Connects the filling knob of a hand-held dispenser to the coupling that pulls the syringe's piston. Depths are measured back from the piston's axis, heights from the locking tab's centre, all at the lowest position.

- Motion: 52 mm straight up and back, under 30 N either way.
- Coupling: its rear face lies at 11.95 mm depth, from −6.1 to 4 mm. A sprung tab, 4.4 mm wide and 2.8 mm high, projects from it to 13.9 mm; its upper rear edge is bevelled by 0.5 mm. It must lock by itself when the coupling is pushed up from below, and release when pressed in 2.1 mm.
- Warning flag: two prongs, 2.9 mm across, clip in at −4.2 mm.
- Knob: two hooks, 5.1 mm across and 5.8 mm high, at 98.2 mm; they catch at 16.45 mm depth.
- Room: the frame reaches back to 15.2 mm from 60.7 mm up. The neck's wall is at 17.5 mm and ends 72.2 mm up; from there the handle's is at 18.7 mm or more, sloping forward above 154 mm.
- 10,000 a year.

The coupling sits at 12 mm depth, the frame reaches 15.2 mm and the knob's hooks catch at 16.45 mm. One strip joins all three by stepping back: its front face lies at 12 mm, then 15.3 mm, then 16.5 mm. It is 2 mm thick, which leaves about 0.2 mm to the neck's wall, and 13 mm wide. Its top is bevelled to clear the handle's slope when raised.

A window 4.9 × 3 mm takes the locking tab. The lower front edge is a ramp that pushes the tab in as the coupling comes up, so it locks by itself. Below the window a 3 mm fork takes the flag, and at the top a 5.2 × 6 mm hole takes the knob.

The pull is 4.5 mm out of line between tab and knob. Beside the knob's hole 7.8 mm of width remain, so bending is 30 × 4.5/5.2 = 26 MPa, which acetal carries. It also slides dry along frame and walls. All openings face one way, so a two-part mould with a stepped parting makes it.

CAD program (CadQuery, mm):

```python
"""Filling link. X is the depth behind the piston's axis; Z starts at the syringe's nozzle tip, 139.8 mm below the locking tab's centre."""

import cadquery as cq

PLAY = 0.2
KNOB_Z = 238
KNOB_HOOKS = (5.2, 5.8)
FLAG_HOOKS = (3, 1.8)
TAB_Z = 139.8
TAB_W = 4.5
TAB_H = 3
FLAG_Z = 135.6
LINK_X, LINK_T, LINK_W = 12, 2, 13
LINK_FRONT = [(LINK_X, 133.7), (LINK_X, 143.5), (15.3, 148.5), (15.3, 228), (16.5, 232), (16.5, 243.5)]


def prism(points, half):
    """An outline drawn out to both sides of its plane."""
    return cq.Workplane("XZ").polyline(points).close().extrude(half, both=True)


def window(width, low, high):
    """A box through the link's thickness, between two heights."""
    return (
        cq.Workplane("XY", origin=(0, 0, low))
        .box(30, width, high - low, centered=(False, True, False))
    )


(_, low), (x, high) = LINK_FRONT[0], LINK_FRONT[-1]
back = x + LINK_T
link = (
    prism([(x + LINK_T, z) for x, z in LINK_FRONT] + LINK_FRONT[::-1], LINK_W / 2)
    .cut(prism([(LINK_X, low), (LINK_X + 1.6, low), (LINK_X, low + 1.7)], LINK_W))  # ramp that pushes the locking tab in
    .cut(prism([(x + 0.7, high), (back, high), (back, high - (LINK_T - 0.7) * 6 / 5)], LINK_W))  # clears the handle's falling back
    .cut(window(FLAG_HOOKS[0], low, FLAG_Z + 1))
    .cut(window(TAB_W + 2 * PLAY, TAB_Z - TAB_H / 2, TAB_Z + TAB_H / 2))
    .cut(window(KNOB_HOOKS[0], KNOB_Z - 3, KNOB_Z + 3))
)

result = link
```
